This shaft carries motor rotor and propeller in a direct-drive underwater thruster. Stations in mm run forward from the aft face of the thrust bearings.

- Propeller hub: 12 mm bore with a 4 mm key, from -52 to -20, held by an M10 nut behind it.
- Lip seal for a 17 mm shaft, from -9 to -2.
- Thrust bearing pair, 17 mm bore, from 0 to 24, kept on by a standard 17 mm circlip behind it.
- Rotor: 18.04 mm bore with a 6 mm key, from 42 to 141. It slides on from the front and is bonded.
- Front bearing, 12 mm bore, from 146 to 154.
- Torque 8 N m at peak; thrust 200 N both ways; 1200 rpm.
- Aft of the seal it runs in sea water, forward of it in oil.
- Fourteen a year.

Sea water at one end decides the material: stainless 316. The shaft is turned from both ends against the tailstock, the keyways are milled, and the seats are ground.

The diameters step down each way from a 22 mm collar between 24 and 42, so everything slides on from its own end. The collar takes astern thrust from the bearing pair; the circlip, in a 16.2 mm groove, takes thrust ahead. The seats are 17.01 and 12.01 mm for a light press, but 18.00 for the rotor, which must slide.

The propeller seat is weakest in torsion. Beside its 2.5 mm deep keyway a 9.5 mm circle remains, in which 8 N m gives 48 MPa of shear: modest for this steel.

The hub stops against a shoulder at -20, where the shaft grows to 16.4 mm. The seat ends at -51, 1 mm inside the hub, so the nut presses on the hub and not on the shaft. A 7.8 mm relief lets the M10 thread run out.

The model, in OpenSCAD:

```openscad
// Propeller shaft.

$fn = 96;

ROTOR_Z = [42, 141];
HEAD_FACE = 146;
JOURNAL = 17;
THRUST_W = 24;
ROTOR_SEAT = 18;
ROTOR_KEY = 6;
ROTOR_KEY_Z = 60;
ROTOR_KEY_SINK = 3.5;
HUB_Z = [-52, -20];
PROP_SEAT = 12;
KEY = 4;
KEY_LENGTH = 20;
KEY_Z = -35;
KEY_SINK = 2.5;

SHAFT_TIP = HUB_Z[0] - 15;
SHAFT_END = HEAD_FACE + 8;
CLIP_GROOVE = [16.2, -1.1];  // DIN 471
AFT_SEAT = JOURNAL + 0.01;  // m5 in the 7203 pair and the 6001
FRONT_SEAT = 12.01;
KEYWAYS = [  // width, floor, station
    [KEY, PROP_SEAT / 2 - KEY_SINK, KEY_Z],
    [ROTOR_KEY, ROTOR_SEAT / 2 - ROTOR_KEY_SINK, ROTOR_KEY_Z]
];

seat = PROP_SEAT - 0.01;
land = HUB_Z[0] + 1;

// The half section of a round piece, from [diameter, z] corners.
module half(points) {
    polygon([for (p = points) [p[0] / 2, p[1]]]);
}

module slot(length, width) {
    hull()
        for (side = [-1, 1])
            translate([0, side * (length - width) / 2])
                circle(d = width);
}

// the hub bears on 90 mm2 of shoulder, with 85 MPa when the M10 nut has its 15 N m
module shaft() {
    difference() {
        rotate_extrude()
            half([
                [0, SHAFT_TIP], [8, SHAFT_TIP], [10, SHAFT_TIP + 1],
                [10, land - 3], [7.8, land - 3], [7.8, land],
                [seat - 1, land], [seat, land + 0.5], [seat, HUB_Z[1]],
                [JOURNAL - 0.6, HUB_Z[1]], [AFT_SEAT, HUB_Z[1] + 1],
                [AFT_SEAT, CLIP_GROOVE[1]], CLIP_GROOVE, [CLIP_GROOVE[0], 0], [AFT_SEAT, 0],
                [AFT_SEAT, THRUST_W], [22, THRUST_W],
                [22, ROTOR_Z[0]], [ROTOR_SEAT, ROTOR_Z[0]], [ROTOR_SEAT, ROTOR_Z[1]],
                [15, HEAD_FACE], [FRONT_SEAT, HEAD_FACE],
                [FRONT_SEAT, SHAFT_END - 0.5], [11, SHAFT_END], [0, SHAFT_END]
            ]);
        for (k = KEYWAYS)
            translate([k[1], 0, k[2]])
                rotate([90, 0, 90])
                    linear_extrude(height = k[0])
                        slot(KEY_LENGTH, k[0]);
    }
}

shaft();
```
